The upper part of a model servo's case closes the gear room and carries the servo in its bay. Datum: x from the case's middle toward the motor, z from the base, mm.

- Seam with the case below at z 26.5, outline 40.2 x 19.5. Lips on that case, 37.9 x 17.2 outside, rise 0.8 mm into this part and locate it. Four 2 mm thread-forming screws come up on 36.4 x 15.8, to z 31.5.
- Mounting face at z 28.4: rubber grommets for 4.5 mm holes on 49.5 x 9.6.
- Output shaft at x -9.9, in a 6 x 10 x 2.5 ball bearing with its underside at z 37.85. The horn turns above z 41.9.
- Gear pins, 1.5 across, at x 0.6 and 9.65, end at z 38.8. Their gears reach z 37.1 and must stay down.
- Output wheel top at z 33.95. Its stud, 2.4 across, 2 high, 5.7 from the axis, points to the lead end at neutral and must stop at ±95 degrees, with 112 N.
- Dusty, vibrating models; 200,000 a year.

I mould it in PA6-GF30 with 1.1 mm walls, since the cover holds a bearing, pins, stops and mounting tabs at once.

The bearing's top lies at z 40.35, above the flat roof at 39.9. A drop-shaped boss 1.4 mm high gives it cover and still stays 0.6 mm under the horn. The seat is 0.03 mm tight on the outer ring, and its shoulder touches that ring only.

Two blocks hang from the roof and run into the side walls; the stud meets them at 95 degrees. They are 3 mm thick, with round cores against sink marks. Sockets take the pins' ends, and their faces end 0.15 mm above the gears.

The tabs are 2.5 mm thick, with a rib on top. Slots 2.6 mm wide let the soft grommets in from the ends. The mould parts along the seam and steps up to the tabs' underside. Below the tabs the end walls lean outward by 1 degree on the way up, across the tabs' width: from 40.24 mm over both ends at the seam to 40.30 mm under the tabs. If they leaned inward there, as the side walls do, the lower mould half would catch on them by 0.03 mm at each end. At the motor end the roof falls in two facets with a ramp between them.

The part in CadQuery (millimetres):

```python
"""Top cover."""

import math
import cadquery as cq

CASE_L, CASE_W, CORNER_R = 40.7, 20.0, 1.2
LOWER_SEAM, UPPER_SEAM, ROOF = 4.4, 26.5, 39.9
ROOF_EDGE_R = 0.6
DRAFT = 1.0
MIDDLE_DRAFT = 0.6
LEDGE = 35.9  # the flat corners at the motor end
FACET_X, FACET_SKEW, FACET_SLOPE, FACET_R = 16.3, 28, 42, 2.5  # FACET_X: where its crest would cross the middle
RAMP_X0, RAMP_X1, RAMP_W, RAMP_LEAN = 10.0, 19.5, 5.8, 32
GATE_MARK_X, GATE_MARK_D, GATE_MARK_PIP, GATE_MARK_DEPTH = 7.1, 2.2, 1.0, 0.2
BOSS_H, BOSS_FOOT_R, BOSS_WAIST_R, BOSS_TOP_R = 1.4, 8.4, 7.4, 6.6  # the drop round the shaft
BOSS_NARROWING, BOSS_EDGE_R, BOSS_ROLL_X, BOSS_TIP_X = 16, 1.0, -14.5, -19.1
TAB_SPAN, TAB_W, TAB_Z, TAB_T, TAB_R, TAB_BLEND_R, TAB_EDGE_R = 54.8, 18.5, 28.4, 2.5, 0.6, 0.6, 0.3
MOUNT_X, MOUNT_Y, MOUNT_D, MOUNT_SLOT = 49.5, 9.6, 4.5, 2.6  # standard servo bay, holes for rubber grommets
TAB_RIB_SPAN, TAB_RIB_W, TAB_RIB_H, TAB_RIB_R = 48.0, 1.8, 0.9, 0.35
SCREW_X = 36.4
SCREW_Y = 15.8
OUTPUT_X, SHAFT_TOP, SHAFT_HOLE_D = -9.9, 45.2, 6.3
MESH_2 = (0.4, 9, 36, 0.04)
MESH_4 = (0.5, 10, 32, 0.06)
SPREAD = 0.05  # the meshes with nylon teeth stand this much further apart, for moulding scatter and moisture
CENTRE_X = OUTPUT_X + MESH_4[0] * (MESH_4[1] + MESH_4[2]) / 2
SHORT_X = CENTRE_X + MESH_2[0] * (MESH_2[1] + MESH_2[2]) / 2 + SPREAD
FACE_1, FACE_2, FACE_3, FACE_4 = 1.2, 1.8, 2.8, 4.0  # the wheels' widths
DECK = 25.5
THRUST_H = 0.6
END_PLAY = 0.05
GEAR_GAP = 0.35
FLOAT = 0.15
FIRST_Z = DECK + THRUST_H + END_PLAY
SECOND_Z = FIRST_Z + FACE_1 + GEAR_GAP
THIRD_Z = SECOND_Z + FACE_2 + GEAR_GAP
OUTPUT_Z = THIRD_Z + 0.1
THIRD_WHEEL_Z = OUTPUT_Z + FACE_4 + GEAR_GAP
GEARS_TOP = THIRD_WHEEL_Z + FACE_3
PIN_D = 1.5
PIN_TOP = 38.8
PIN_BOSS_D = 4.0
PLASTIC_PRESS = 0.03
UPPER_BEARING, UPPER_BEARING_Z = (6.0, 10.0, 2.5), 37.85  # MR106: bore, outside, width
SEAT_RELIEF = 0.15
LEAD_IN = 0.3
STOP_D = 2.4
STOP_R = 5.7
TRAVEL = 95
STOP_LUG_T, STOP_LUG_Y, STOP_LUG_WALL, STOP_LUG_GAP, STOP_CORE_D = 3.0, 5.0, 1.0, 0.5, 1.2  # the blocks stand outside the upper bearing's lead-in
WALL = 1.1
POST_R = 2.15
ROOM_R = 0.35
ROOT_R = 0.3
SCREW_HOLE = 2.1
PILOT_D = 1.75
PILOT_L = 8.0


def slope(angle):
    return math.tan(math.radians(angle))


def level(z):
    return cq.Workplane("XY", origin=(0, 0, z))


def disc(z, d, x=0.0, y=0.0):
    return cq.Workplane("XY", origin=(x, y, z)).circle(d / 2)


def rounded(length, width, r, places=((0, 0),)):
    """Rectangles with round corners."""
    return cq.Sketch().push(places).rect(length, width).reset().vertices().fillet(r).reset()


def inset_at(z):
    """How far the top cover's outer wall has drawn in from the lower seam at height z."""
    return (UPPER_SEAM - LOWER_SEAM) * slope(MIDDLE_DRAFT) + (z - UPPER_SEAM) * slope(DRAFT)


def case_plan(z):
    """The case's outline at height z."""
    inset = inset_at(z)
    return level(z).placeSketch(rounded(CASE_L - 2 * inset, CASE_W - 2 * inset, CORNER_R - inset))


def room_plan(z, post_r=POST_R):
    """The inside of the walls at height z, between the four screw posts."""
    inset = WALL + inset_at(z)
    x, y = CASE_L / 2 - inset, CASE_W / 2 - inset
    px, py = SCREW_X / 2 - post_r, SCREW_Y / 2 - post_r
    points = [
        (x, -py), (x, py), (px, py), (px, y), (-px, y), (-px, py),
        (-x, py), (-x, -py), (-px, -py), (-px, -y), (px, -y), (px, -py),
    ]

    def at_wall(v):
        return abs(v.X) > x - 0.01 or abs(v.Y) > y - 0.01

    plan = cq.Face.makeFromWires(cq.Wire.makePolygon([cq.Vector(a, b, z) for a, b in points], close=True))
    plan = plan.fillet2D(post_r, [v for v in plan.Vertices() if not at_wall(v)])
    plan = plan.fillet2D(ROOM_R, [v for v in plan.Vertices() if at_wall(v)])
    return plan.outerWire()


def screw_plan(z, d):
    return level(z).rarray(SCREW_X, SCREW_Y, 2, 2).circle(d / 2)


def drop_plan(z, r):
    """A circle round the output whose tangents close in toward the lead end."""
    a = math.radians(BOSS_NARROWING)
    touch_x, touch_y = OUTPUT_X - r * math.sin(a), r * math.cos(a)
    tail_x = -CASE_L / 2
    tail_y = touch_y - (touch_x - tail_x) * math.tan(a)
    return (
        level(z)
        .moveTo(touch_x, touch_y)
        .threePointArc((OUTPUT_X + r, 0), (touch_x, -touch_y))
        .lineTo(tail_x, -tail_y)
        .lineTo(tail_x, tail_y)
        .close()
        .val()
    )


def facet_cutter(side, depth=0.0):
    """What one slanted facet and its corner ledge take off the roof, or off a face that lies depth under it."""
    skew = math.radians(side * FACET_SKEW)
    way = cq.Vector(math.cos(skew), math.sin(skew), 0)
    start = cq.Vector(FACET_X, 0, ROOF - depth) - way * (depth * slope(FACET_SLOPE / 2))
    fall = ROOF - LEDGE
    run = fall / slope(FACET_SLOPE)
    return (
        cq.Workplane(cq.Plane(start, way, way.cross(cq.Vector(0, 0, 1))))
        .polyline([(-run, fall), (run, -fall), (CASE_W, -fall), (CASE_W, fall)])
        .close()
        .extrude(CASE_W, both=True)
    )


def ramp_cutter(depth=0.0):
    """The sunk ramp between the two facets."""
    fall, run = ROOF - LEDGE, RAMP_X1 - RAMP_X0
    half, flare = RAMP_W / 2 + depth / 2, 2 * fall * slope(RAMP_LEAN)
    sections = []
    for x, z in ((RAMP_X0 - run / 4, ROOF + fall / 4), (RAMP_X1, LEDGE), (CASE_L / 2 + 1, LEDGE)):
        corners = [(-half, 0), (half, 0), (half + flare, 2 * fall), (-half - flare, 2 * fall)]
        sections.append(cq.Wire.makePolygon([cq.Vector(x - depth / 4, y, z - depth + h) for y, h in corners], close=True))
    return cq.Workplane(obj=cq.Solid.makeLoft(sections, True))


def shaft_boss():
    """The low drop on the roof: a hollow flank, a round edge, and a top that rolls down toward the lead end."""
    top, sunk = ROOF + BOSS_H, ROOF - BOSS_H / 5
    plans = [drop_plan(ROOF - BOSS_H / 20, BOSS_FOOT_R), drop_plan(ROOF + BOSS_H / 3, BOSS_WAIST_R), drop_plan(top, BOSS_TOP_R)]
    roll = (
        cq.Workplane("XZ")
        .moveTo(0, top + 0.02)
        .lineTo(BOSS_ROLL_X, top + 0.02)
        .tangentArcPoint((BOSS_TIP_X - 0.5, sunk), relative=False)
        .lineTo(-CASE_L, sunk)
        .lineTo(-CASE_L, SHAFT_TOP)
        .lineTo(0, SHAFT_TOP)
        .close()
        .extrude(CASE_W, both=True)
    )
    return (
        cq.Workplane(obj=cq.Solid.makeLoft(plans))
        .faces(">Z")
        .edges()
        .filter(lambda e: e.Center().x > -CASE_L / 2 + 0.01)
        .fillet(BOSS_EDGE_R)
        .cut(roll)
    )


def gear_room():
    """The hollow of the top cover, one wall inside its skin."""
    floor = ROOF - WALL
    # the posts thicken toward the floor
    plans = [room_plan(UPPER_SEAM), room_plan(floor, POST_R + (floor - UPPER_SEAM) * slope(DRAFT))]
    return (
        cq.Workplane(obj=cq.Solid.makeLoft(plans, True))
        .faces(">Z")
        .edges()
        .fillet(ROOT_R)
        .cut(facet_cutter(1, WALL))
        .cut(facet_cutter(-1, WALL))
        .cut(ramp_cutter(WALL))
    )


def mounting_tabs():
    plan = (
        rounded(TAB_SPAN, TAB_W, TAB_R)
        .rarray(MOUNT_X, MOUNT_Y, 2, 2)
        .circle(MOUNT_D / 2, mode="s")
        .reset()
        .rarray(MOUNT_X + MOUNT_D, MOUNT_Y, 2, 2)
        .rect(MOUNT_D, MOUNT_SLOT, mode="s")
        .reset()
        .clean()
    )
    return level(TAB_Z).placeSketch(plan).extrude(TAB_T).faces(">Z").edges().fillet(TAB_EDGE_R)


def tab_blend():
    wall_x = CASE_L / 2 - inset_at(TAB_Z + TAB_T + TAB_BLEND_R) - 0.01
    foot_x, foot_z = wall_x + TAB_BLEND_R, TAB_Z + TAB_T - TAB_BLEND_R / 10
    top_z = foot_z + TAB_BLEND_R
    mid = TAB_BLEND_R * math.sqrt(0.5)
    return (
        cq.Workplane("XZ")
        .moveTo(-foot_x, foot_z)
        .lineTo(foot_x, foot_z)
        .threePointArc((foot_x - mid, top_z - mid), (wall_x, top_z))
        .lineTo(-wall_x, top_z)
        .threePointArc((-foot_x + mid, top_z - mid), (-foot_x, foot_z))
        .close()
        .extrude(CASE_W / 2 - CORNER_R, both=True)
    )


def make_top_cover():
    ceiling, seat_top = ROOF - WALL, UPPER_BEARING_Z + UPPER_BEARING[2]

    # roof with its two facets, the ramp between them, and the drop round the shaft
    cover = case_plan(UPPER_SEAM).extrude(ROOF - UPPER_SEAM, taper=DRAFT)
    cover = cover.cut(facet_cutter(1)).cut(facet_cutter(-1))
    cover = cover.faces(">Z").edges().filter(lambda e: e.Center().x > RAMP_X0).fillet(FACET_R)
    cover = cover.cut(ramp_cutter())
    walls = cover.faces().filter(lambda f: f.BoundingBox().zmin < TAB_Z < f.BoundingBox().zmax)
    cover = walls.edges().filter(lambda e: e.Center().z > LEDGE + 0.1).fillet(ROOF_EDGE_R)
    cover = cover.union(shaft_boss())
    cover = cover.cut(level(ROOF).circle(GATE_MARK_D / 2).circle(GATE_MARK_PIP / 2).extrude(-GATE_MARK_DEPTH).translate((GATE_MARK_X, 0, 0)))

    # end walls below the tabs: they lean outward, since the lower mould half shapes them
    end_walls = case_plan(UPPER_SEAM).extrude(TAB_Z - UPPER_SEAM, taper=-DRAFT)
    cover = cover.union(end_walls.intersect(cq.Workplane("XY").box(TAB_SPAN, TAB_W, 2 * ROOF)))

    # mounting tabs, each with two slotted holes, a rib and a blend into the wall
    rib = (
        level(TAB_Z + TAB_T)
        .placeSketch(rounded(TAB_RIB_SPAN, TAB_RIB_W, TAB_R))
        .extrude(TAB_RIB_H, taper=DRAFT)
        .faces(">Z")
        .edges()
        .fillet(TAB_RIB_R)
    )
    cover = cover.union(mounting_tabs()).union(rib).union(tab_blend())

    # hollow, and pilot holes for the case screws
    cover = cover.cut(gear_room())
    cover = cover.cut(screw_plan(UPPER_SEAM, PILOT_D).extrude(PILOT_L, taper=MIDDLE_DRAFT))
    cover = cover.cut(screw_plan(UPPER_SEAM, SCREW_HOLE).extrude(LEAD_IN, taper=45))

    # two cored blocks that the output wheel's stud meets
    stop_x = OUTPUT_X + STOP_R * math.sin(math.radians(TRAVEL - 90)) + STOP_D / 2
    lug_z, lug_w = OUTPUT_Z + FACE_4 + STOP_LUG_GAP, CASE_W / 2 - inset_at(ROOF) - WALL / 2 - STOP_LUG_Y
    lugs = [(stop_x + STOP_LUG_T / 2, side * (STOP_LUG_Y + lug_w / 2)) for side in (1, -1)]
    cover = cover.union(
        level(lug_z)
        .placeSketch(rounded(STOP_LUG_T, lug_w, ROOT_R, lugs))
        .extrude(ceiling + WALL / 4 - lug_z, taper=-MIDDLE_DRAFT)
    )
    cover = cover.cut(
        level(lug_z)
        .pushPoints(lugs)
        .circle(STOP_CORE_D / 2)
        .extrude(ceiling - STOP_LUG_WALL - lug_z, taper=MIDDLE_DRAFT)
    )

    # seat of the upper bearing, whose shoulder meets the outer ring only
    cover = cover.union(disc(ceiling, UPPER_BEARING[1] + 2 * WALL, OUTPUT_X).extrude(UPPER_BEARING_Z - ceiling, taper=DRAFT))
    r, mouth = (UPPER_BEARING[1] - PLASTIC_PRESS) / 2, UPPER_BEARING_Z
    seat = (
        cq.Workplane("XZ", origin=(OUTPUT_X, 0, 0))
        .polyline([
            (0, mouth), (r + LEAD_IN, mouth), (r, mouth + LEAD_IN), (r, seat_top), (r - 0.6, seat_top), (r - 0.8, seat_top + SEAT_RELIEF),
            (SHAFT_HOLE_D / 2, seat_top + SEAT_RELIEF), (SHAFT_HOLE_D / 2, SHAFT_TOP), (0, SHAFT_TOP),
        ])
        .close()
        .revolve(360, (0, 0, 0), (0, 1, 0))
    )
    cover = cover.cut(seat)

    # sockets for the gear pins; their faces hold the gears down
    face_z = GEARS_TOP + FLOAT
    for x in (CENTRE_X, SHORT_X):
        cover = cover.union(disc(face_z, PIN_BOSS_D - 0.4, x).extrude(ceiling + WALL / 8 - face_z, taper=-DRAFT))
        cover = cover.cut(disc(face_z, PIN_D + 0.02, x).extrude(PIN_TOP + 2 * END_PLAY - face_z))
        cover = cover.cut(disc(face_z, PIN_D + 2 * LEAD_IN, x).extrude(LEAD_IN, taper=45))
    return cover


result = make_top_cover()
```
